This part passes the lift of a screw's nut into the moving stage of a camera mast.

- Datum: screw axis, at the upper face of the nut's flange.
- Nut: body 28 across, reaching 37 up; flange 48 across, 10 thick, below the datum, with flats 20 each side of the axis and four 5.5 holes on a 38 circle.
- Stage: an aluminium web 3 thick, 34.75 from the axis. Its milled seat is 52 wide, from 6 below to 56 above the datum, and may be drilled anywhere.
- Opposite the web, two inductive switches (range 3) face the axis from 21.75 away. One must see the part's top edge just before a rubber ring, 34 across, meets it 50 above the datum.
- A belt idler's pin ends 32 to one side.
- Thrust: 1,350 N rated, 3,000 N peak.
- 150 a year, in dusty air.

The thrust acts 34.75 off the web, so the block must resist tipping as well as lift. I make it 50 high and 50 wide, with four M6 screws through the web at ±17, 10 and 40 above the flange. At 3,000 N the moment is 104 N m. Pivoting on the top edge, the lower pair shares 2.45 kN, about 1.2 kN a screw, well within an M6's preload.

The nut's body fits a 28.1 bore. Its flange pushes up on the block's lower face, so the four M5 screws don't carry the lifted weight.

The back face lies 20 from the axis, flush with the flange's flat. Flange and block then pass the switches at 1.75 as one target, 60 long. The top face meets the rubber ring.

It is milled from 6061 in three set-ups and anodised.

CAD program (build123d, mm):

```python
"""Nut block."""

from math import cos, radians, sin
from build123d import *

X, Y, Z = Vector(1, 0, 0), Vector(0, 1, 0), Vector(0, 0, 1)
CUT = Mode.SUBTRACT
SIDES = (-1, 1)
PITCH = {2: 0.4, 3: 0.5, 4: 0.7, 5: 0.8, 6: 1, 8: 1.25, 12: 1.75}


def corners(a, b, centre=(0, 0)):
    """Four points, a and b to each side of a centre."""
    return [(centre[0] + i * a, centre[1] + j * b) for i in SIDES for j in SIDES]


def circle_of(d, count, start=0):
    return [(d / 2 * cos(radians(start + 360 * k / count)), d / 2 * sin(radians(start + 360 * k / count))) for k in range(count)]


WEB_T = 3.5
WEB_SKIM = 0.5
SCREW_Y = 36
NUT_BLOCK_H = 50
NUT_HOLES = circle_of(38, 4, 45)
NUT_BLOCK_HOLES = corners(17, 15, (0, 25))
NUT_FLAT = 20


def at(origin, way=Z, x=None):
    """A place whose z axis points along way."""
    return Plane(origin, x_dir=x or (Y if abs(Vector(way).X) > 0.99 else X), z_dir=way).location


def block(x0, x1, y0, y1, z0, z1, mode=Mode.ADD):
    with Locations(((x0 + x1) / 2, (y0 + y1) / 2, (z0 + z1) / 2)):
        Box(abs(x1 - x0), abs(y1 - y0), abs(z1 - z0), mode=mode)


def boss(d, points, way, length, mode=Mode.ADD):
    with Locations(*[at(p, way) for p in points]):
        Cylinder(d / 2, length, align=(Align.CENTER, Align.CENTER, Align.MIN), mode=mode)


def holes(d, points, way, depth):
    boss(d, points, way, depth, CUT)


def tapped(size, points, way, depth):
    """Blind threads, drilled three pitches deeper."""
    holes(size, points, way, depth)
    holes(round(size - PITCH[size] + 0.001, 1), points, way, depth + 3 * PITCH[size])


def level(points, z):
    return [(x, y, z) for x, y in points]


def upright(points, y):
    return [(x, y, z) for x, z in points]


NUT_BLOCK_W = 50
NUT_BLOCK_Y, NUT_BORE, BLOCK_THREAD = (WEB_T / 2 - WEB_SKIM - SCREW_Y, NUT_FLAT), 28.1, 11

with BuildPart() as carrier:
    block(-NUT_BLOCK_W / 2, NUT_BLOCK_W / 2, *NUT_BLOCK_Y, 0, NUT_BLOCK_H)
    holes(NUT_BORE, [(0, 0, 0)], Z, NUT_BLOCK_H)
    tapped(5, level(NUT_HOLES, 0), Z, BLOCK_THREAD)
    tapped(6, upright(NUT_BLOCK_HOLES, NUT_BLOCK_Y[0]), Y, BLOCK_THREAD)

result = carrier.part
```
